Between the front legs of a spray drone a 20 mm cross tube carries a sensor case and stops the legs from spreading; this piece is one half of the joint at each end, and its mirror image closes the joint from the other side. From the point where the two axes cross, the 25 mm leg runs through 6.6° out of square, the cross tube begins 15 mm along its own axis, and the sensor case begins at 85 mm. A hard landing pulls the cross tube with about 125 N, neither tube may be drilled for the joint, and 1,200 of this half are needed a year for use in mud and spray.

With no holes allowed in the tubes, the joint has to grip by friction. At a coefficient of 0.2 on two faces, 125 N needs 125 / 0.4 = 310 N of squeeze, which two M4 bolts give easily.

Each half is a shell of 3.2 mm wall round both tubes, moulded in PA6-GF30 and parted at its joint face, so that both tube beds open toward the mould. The face stops 0.2 mm short of the middle. That leaves 0.4 mm between the halves, and the bolts close on the tubes before the halves meet.

The bolts stand in a 3.8 mm web in the corners between the tubes, at 23 and ±18 mm, where each presses on both. The leg's outer side has no bolt and relies on the shell's stiffness; nylon also creeps, so the grip must be tested. The shell covers 64 mm of leg and runs along the cross tube to 83 mm, just short of the sensor case.

CAD program (FreeCAD, mm):

```python
"""Front tee."""

import math
import FreeCAD as App
import Part
from FreeCAD import Vector

UP = Vector(0, 0, 1)
CLEAR = {3: 3.4, 4: 4.5, 5: 5.5, 6: 6.6}  # ISO 273 medium

LEG_D = 25
LEG_LEAN = 7.5
HOOP = [(-386, 462), (-534, 178)]
CROSS_D = 20
CROSS_GAP = 15
TEE_WALL, TEE_L, TEE_REACH, TEE_GAP, TEE_BOLTS = 3.2, 32, 83, 0.2, [(23, -18), (23, 18)]


def tee_angle():
    (x0, y0), (x1, y1) = HOOP
    down_y = (y0 - y1) * math.sin(math.radians(LEG_LEAN)) / math.hypot(x1 - x0, y1 - y0)
    return math.degrees(math.asin(down_y))


def prism(points, z0, z1, draft):
    """An outline drawn from z0 to z1, narrowing on the way by the draft."""
    inset = (z1 - z0) * math.tan(math.radians(draft))
    low = [Vector(x, y, z0) for x, y in points]
    high = []
    for i, p in enumerate(low):
        a = (low[i - 1] - p).normalize()
        b = (low[(i + 1) % len(low)] - p).normalize()
        high.append(p + (a + b) * (inset / math.sin(a.getAngle(b))) + Vector(0, 0, z1 - z0))
    loops = [low[::-1], high]
    for i in range(len(low)):
        j = (i + 1) % len(low)
        loops.append([low[i], low[j], high[j], high[i]])
    faces = [Part.Face(Part.makePolygon(loop + [loop[0]])) for loop in loops]
    return Part.Solid(Part.Shell(faces))


def tee_tubes(wall):
    leg = Part.makeCylinder(LEG_D / 2 + wall, 100, Vector(0, -50, 0), Vector(0, 1, 0))
    leg.rotate(Vector(0, 0, 0), UP, -tee_angle())
    start = 0 if wall else CROSS_GAP
    cross = Part.makeCylinder(CROSS_D / 2 + wall, 90 - start, Vector(start, 0, 0), Vector(1, 0, 0))
    return [leg, cross]


lean = App.Rotation(UP, -tee_angle())
leg_corners = [lean.multVec(Vector(x, y, 0)) for x, y in ((-20, TEE_L), (-20, -TEE_L), (19, -TEE_L), (19, TEE_L))]
edge = [(p.x, p.y) for p in leg_corners]
edge[3:3] = [(TEE_REACH, -17), (TEE_REACH, 17)]

plate = Part.makeBox(90, 100, 4, Vector(0, -50, 0))
part = plate.multiFuse(tee_tubes(TEE_WALL)).removeSplitter()
part = part.common(prism(edge, TEE_GAP, 20, 1.5))
bolts = [Part.makeCylinder(CLEAR[4] / 2, 10, Vector(x, y, 0)) for x, y in TEE_BOLTS]
for tool in tee_tubes(0) + bolts:
    part = part.cut(tool)

result = part.removeSplitter()
Part.show(result)
```
